This bar joins two corner posts at the front or rear of a robot's trunk, and the robot hangs from it. Datum: the robot's middle, x sideways, y negative toward the nearer end.

- Posts: inner faces at x = ±114 and y = −139. M3 screws enter at x = ±85, ±93 and ±101 from the front, and at y = −110, −118 and −126 from the sides.
- Two upright plates under it, 6 mm thick, at x = ±25: M3 from above at y = −120 and −132.
- Plates for test leads: M3 at (±9, −135) and (±12, −115).
- A 3.5 mm catch cord with an 8 mm knot below, at x = 74 or −74, y = −125. It pulls up to 250 N when the robot is caught.
- Needed: two a year, the same for front and rear.

One drawing covers both ends: the rear bar is the front one turned half round, which by itself brings a cord hole to the opposite side. A hole on both sides lets the bar go in either way up. The holes are 5 mm: the cord passes and the knot does not. Left as the laser cuts them, their edges would be sharp, and could cut the cord when it catches the robot with up to 250 N. So both holes are countersunk to 6 mm above and below, and smoothed; the 8 mm knot still holds.

A flat bar, laser-cut from 5 mm 6061-T6, is enough. If the near post alone held the cord, 250 N at 11 mm from its first screw would make 2.75 N m. On a section 28.5 mm wide that is 23 MPa.

The post screws go into the bar's edges, in threads 7 mm deep with 1 mm of metal above and below. At the ends the bar widens from 28.5 to 33 mm, because the innermost side screw at y = −110 would otherwise break out of the edge. Two round-ended windows, 32 × 14 mm, save weight between the upright plates and the cord holes.

CAD program (CadQuery, mm):

```python
"""Middle bar."""

import cadquery as cq

PITCH = {2: 0.4, 3: 0.5, 4: 0.7, 5: 0.8, 6: 1.0}
CLEAR = {2: 2.4, 3: 3.4, 4: 4.5, 6: 6.6}
CAGE_X = 118
CAGE_Y = 143
POST_T = 4
IN_X, IN_Y = CAGE_X - POST_T, CAGE_Y - POST_T
BAR_U = (17, 25, 33)
TRUSS_U = 30
BAR_T = 5
BAR_SCREW_Y = (-132, -120)
CORD_AT = (74, -125)
CORD_HOLE, CORD_SINK = 5, 0.5
TRUSS_T = 5
TRUSS_IN = CAGE_Y - TRUSS_U - TRUSS_T / 2  # the bar's inner edge between its wider ends, at y = -TRUSS_IN
SPINE_X = 22
PELVIS_T = 6
LOW_LEAD, TOP_LEAD = (-135, 14, 26, 46, 9), (-115, 17.5, 105, 92, 12)  # y, half width, free end, hole, screws


def mirrored(half):
    """A whole outline from its half at u > 0."""
    return half + [(-u, v) for u, v in reversed(half)]


def tapped(face, points, m, depth):
    """Blind threads, with the tap drill three pitches deeper."""
    thread = face.pushPoints(points).circle(m / 2).extrude(depth)
    drill = face.pushPoints(points).circle((m - PITCH[m]) / 2).extrude(depth + 3 * PITCH[m])
    return thread.union(drill)


spine = [(s * (SPINE_X + PELVIS_T / 2), y) for s in (-1, 1) for y in BAR_SCREW_Y]

leads = [(s * plate[4], plate[0]) for plate in (LOW_LEAD, TOP_LEAD) for s in (-1, 1)]

cords = [(s * CORD_AT[0], CORD_AT[1]) for s in (-1, 1)]

# A bar between two posts, drawn at the front, with its middle at z = 0.
middle = (
    cq.Workplane("XY")
    .polyline(mirrored([(IN_X, -IN_Y), (IN_X, -106), (92, -106), (87, -TRUSS_IN)]))
    .close()
    .extrude(BAR_T / 2, both=True)
    .edges("|Z")
    .filter(lambda e: abs(e.Center().x) < IN_X - 1)
    .fillet(2)
    .pushPoints([(-50, -125), (50, -125)])
    .slot2D(32, 14)
    .cutThruAll()
    .pushPoints(spine + leads)
    .circle(CLEAR[3] / 2)
    .cutThruAll()
    .pushPoints(cords)
    .circle(CORD_HOLE / 2)
    .cutThruAll()
)

# above and below; smoothed afterwards, since a sharp edge would cut the cord
middle = (
    middle.edges("%CIRCLE")
    .filter(lambda e: abs(e.radius() - CORD_HOLE / 2) < 1e-3)
    .chamfer(CORD_SINK)
)

front = cq.Workplane(cq.Plane((0, -IN_Y, 0), (1, 0, 0), (0, 1, 0)))
middle = middle.cut(tapped(front, [(s * (CAGE_X - u), 0) for s in (-1, 1) for u in BAR_U], 3, 7))
for s in (-1, 1):
    end = cq.Workplane(cq.Plane((s * IN_X, 0, 0), (0, 1, 0), (-s, 0, 0)))
    middle = middle.cut(tapped(end, [(u - CAGE_Y, 0) for u in BAR_U], 3, 7))

result = middle
```
